Seven contacts sit in the back of a car-charging nose, and this part keeps them there while up to 100 N pushes them backward. Datum: the nose's rear face, on its axis, y toward its flat. Five mains contacts, with 11 mm collars and 4.4 mm barrels, are at (0, 0), (±16, 0) and (±8, -13.9); two signal contacts, with 7 mm collars and 2.6 mm barrels, at (±8, 11.2). The bare barrels reach 10 mm behind the datum. Posts 9.1 mm across pass at (±18.5, ±12.5); bosses for 2.9 mm screws end at (0, 16.5) and (0, -23.5). A rubber seal round the nose, 30.2 mm in radius inside and 23 at the flat, must not slide off backward. The handle's wall allows 31.6 mm radius and 24.2 at the flat. A 230 V fault must not spread fire. A sleeved resistor, 3.2 x 9 mm, needs a fixed place. 30,000 a year.

A single plate can do all of this. It is 3 mm thick, with the nose's D outline at 31 mm radius and 23.8 at the flat, so its edge stands 0.8 mm past the inside of the seal and stops it sliding back.

The barrels pass through holes of 5.8 and 3.6 mm, and the wider collars bear on the plate round them. Two screws share the 100 N, with up to about 60 N on one. The posts pass through 9.6 mm holes.

The bare barrels are more than 10 mm apart, which is ample in air, but a stray strand or a bent core could bridge that. So each barrel has a tube round it with a wall of 1.3 to 1.5 mm, ending 1 mm beyond the metal. The resistor is glued into a similar pocket at (-10.5, 19), closed at the plate.

Flame-retardant nylon with 30% glass is stiff and suits parts next to live metal. The plate is injection moulded, and every hole and tube lies along the draw, the tubes with 0.6° of draft, so the tool needs no slides.

The model, in CadQuery:

```python
"""Retainer. Holds the sockets by their collars and shrouds their barrels; its edge shuts the nose seal in.

z runs toward the car, with 0 at the nose's front rim; the nose's rear face, on which the plate lies, is at z = -45.
"""

from math import radians, sqrt, tan
import cadquery as cq

PLAY = 0.4
POWER_PLACES = {"PE": (0, 0), "L": (16, 0), "N": (-16, 0), "L2": (8, -13.9), "L3": (-8, -13.9)}
SIGNAL_PLACES = {"CP": (-8, 11.2), "PP": (8, 11.2)}  # on the face, flat up: control pilot left, above N; proximity right, above L1
POWER = dict(barrel=4.4)
SIGNAL = dict(barrel=2.6)
SOCKET_END = -55
RESISTOR_PLACE = (-10.5, 19)
RESISTOR_D = 3.2
RETAINER_Z, RETAINER_T = -45, 3
RETAINER_SCREWS = [(0, 16.5), (0, -23.5)]
NOSE_SCREWS = [(x, y) for x in (-18.5, 18.5) for y in (-12.5, 12.5)]
SPIGOT_R = 30.2
SPIGOT_FLAT = 23
SEAL_LIP = 0.8
POST_D = 9.2


def peg(d, z0, z1, draft=0.6):
    """A round post or hole, d across at z0, that narrows toward z1."""
    high = abs(z1 - z0)
    return cq.Solid.makeCone(d / 2, d / 2 - high * tan(radians(draft)), high,
                             cq.Vector(0, 0, z0), cq.Vector(0, 0, z1 - z0))


def dee(r, flat, z):
    """The type 2 outline: a circle with a flat on top and rounded corners."""
    corner = r - 21
    cy = flat - corner
    cx = sqrt((r - corner) ** 2 - cy ** 2)
    tx, ty = cx * r / (r - corner), cy * r / (r - corner)
    return (
        cq.Workplane("XY", origin=(0, 0, z))
        .moveTo(-cx, flat)
        .lineTo(cx, flat)
        .tangentArcPoint((tx, ty), relative=False)
        .threePointArc((0, -r), (-tx, ty))
        .tangentArcPoint((-cx, flat), relative=False)
        .close()
    )


back, far = RETAINER_Z - RETAINER_T, SOCKET_END - 1
p = (
    dee(SPIGOT_R + SEAL_LIP, SPIGOT_FLAT + SEAL_LIP, RETAINER_Z)
    .pushPoints(NOSE_SCREWS).circle((POST_D + PLAY) / 2)
    .pushPoints(RETAINER_SCREWS).circle(3.2 / 2)
    .extrude(-RETAINER_T)
)
for d, floor, places in ((POWER["barrel"] + 1.4, RETAINER_Z, POWER_PLACES.values()),
                         (SIGNAL["barrel"] + 1, RETAINER_Z, SIGNAL_PLACES.values()), (RESISTOR_D + 0.2, back, [RESISTOR_PLACE])):
    for x, y in places:
        p = p.union(cq.Workplane(obj=peg(d + 3, back, far)).translate((x, y, 0)))
        p = p.cut(cq.Workplane(obj=peg(d, floor, far, -0.6)).translate((x, y, 0)))

result = p
```
